This plate closes the top of a centrifuge's vacuum chamber around its mouth, and a sliding door seals on it. Sizes are from the chamber's axis, x to the right and y to the rear.

- Below: a round wall, 256 mm inside and 276 mm outside diameter, sealed by a 263 x 3 mm O-ring.
- Above: a flat steel door, x ±128, y -122 to 147 when shut. It slides 240 mm rearward. Its 226 x 4 mm O-ring must stay in this plate and stand 0.8 mm proud.
- The door's rear flange hangs down from y 147.
- The mouth passes a 180 mm rotor and, for service, a 216 mm liner.
- Two rails lie on the plate, x 129 to 159 on each side. M10 tie bolts pass at (±148, ±100).
- Two M6 screws from above end here at (±80, -134).
- Vacuum presses the door down with 4.2 kN.
- It is wiped with 70% ethanol.
- Yearly need: 400.

Two seals and a mouth decide this plate. It is S355, cut from plate and ground on both faces, with the mouth and grooves milled.

The 218 mm mouth lets the liner out with 1 mm to spare all round, and the open door clears it by 9 mm. A 2 mm chamfer takes off the edge that the rotor passes.

The door drags across its O-ring for the last 2 mm, so that groove is a dovetail: 3.6 mm wide at the top, 7.3 mm at the floor and 3.2 mm deep. Its cutter enters by an 8 mm hole at the front, which breaks only the groove's outer lip. The wall's O-ring is never rubbed and has a plain groove.

At 12 mm thick the rim is lightly stressed. The door's 4,200 / (π × 230) = 5.8 N/mm acts 13 mm inside the wall: 5.8 × 13 / (12² / 6) = 3 MPa. The M6 threads go right through, outside both seals. The rear edge, at y 146, clears the door's flange by 1 mm. Chrome plating protects the sealing face.

CAD program (FreeCAD, mm):

```python
"""Top plate."""

import FreeCAD as App
import Part
from FreeCAD import Vector
from math import radians, tan

PLATE = (318, 292)
TOP_T = 12
MOUTH_R, MOUTH_CHAMFER = 109, 2
DOOR_SEAL, WALL_SEAL, SQUEEZE = (226, 4), (263, 3), 0.2  # O-rings, bore and cord
DOVETAIL_MOUTH, DOVETAIL_ANGLE, DROP_D = 3.6, 60, 8  # the groove that keeps the door's O-ring in, and the hole that its cutter enters by
TIES = [(x, y) for x in (-148, 148) for y in (-100, 100)]
TIE_HOLE = 11
DOOR_Y = (-122, 147)
STROKE = 240
SKIRT_T = 4
BUFFER_T = 3
RAIL_Y = (-PLATE[1] / 2, DOOR_Y[1] + STROKE + SKIRT_T + BUFFER_T)
BAR_Y = (RAIL_Y[0] + DOOR_Y[0]) / 2
BAR_SCREWS = (-80, 80)


def ring(inner, outer, low, high):
    base = Vector(0, 0, low)
    return Part.makeCylinder(outer, high - low, base).cut(Part.makeCylinder(inner, high - low, base))


def groove(seal):
    """Inner and outer radius and depth of the groove for a face O-ring under vacuum."""
    bore, cord = seal
    return bore / 2, bore / 2 + 1.3 * cord, (1 - SQUEEZE) * cord


def chamber_plate(thickness, hole):
    plate = Part.makeBox(PLATE[0], PLATE[1], thickness, Vector(-PLATE[0] / 2, -PLATE[1] / 2, 0))
    plate = plate.makeFillet(3, [e for e in plate.Edges if e.BoundBox.ZLength > thickness / 2])
    return plate.cut(Part.makeCylinder(hole / 2, thickness))


DOVETAIL_R, DOVETAIL_DEPTH = sum(DOOR_SEAL) / 2, groove(DOOR_SEAL)[2]
DOVETAIL_FLOOR = DOVETAIL_MOUTH + 2 * DOVETAIL_DEPTH / tan(radians(DOVETAIL_ANGLE))

lower = groove(WALL_SEAL)
p = chamber_plate(TOP_T, 2 * MOUTH_R)
mouth = [
    e for e in p.Edges
    if isinstance(e.Curve, Part.Circle) and abs(e.Curve.Radius - MOUTH_R) < 0.01 and e.CenterOfMass.z > TOP_T / 2
]
p = p.makeChamfer(MOUTH_CHAMFER, mouth)

floor = Vector(0, 0, TOP_T - DOVETAIL_DEPTH)
dovetail = Part.makeCone(DOVETAIL_R + DOVETAIL_FLOOR / 2, DOVETAIL_R + DOVETAIL_MOUTH / 2, DOVETAIL_DEPTH, floor)
dovetail = dovetail.cut(
    Part.makeCone(DOVETAIL_R - DOVETAIL_FLOOR / 2, DOVETAIL_R - DOVETAIL_MOUTH / 2, DOVETAIL_DEPTH, floor)
)
p = p.cut(dovetail)
p = p.cut(ring(*lower[:2], 0, lower[2]))

# The drop hole's seam is turned into the groove, clear of the remaining wall
drop_at = Vector(0, (DOVETAIL_MOUTH - DROP_D) / 2 - DOVETAIL_R, TOP_T - DOVETAIL_DEPTH)
drop_hole = Part.makeCylinder(DROP_D / 2, DOVETAIL_DEPTH, drop_at)
drop_hole.rotate(drop_at, Vector(0, 0, 1), 45)
p = p.cut(drop_hole)

for x, y in TIES:
    p = p.cut(Part.makeCylinder(TIE_HOLE / 2, TOP_T, Vector(x, y, 0)))
for x in BAR_SCREWS:  # tapped holes, plain at their major diameter
    p = p.cut(Part.makeCylinder(6 / 2, TOP_T, Vector(x, BAR_Y, 0)))

result = p.removeSplitter()
Part.show(result)
```
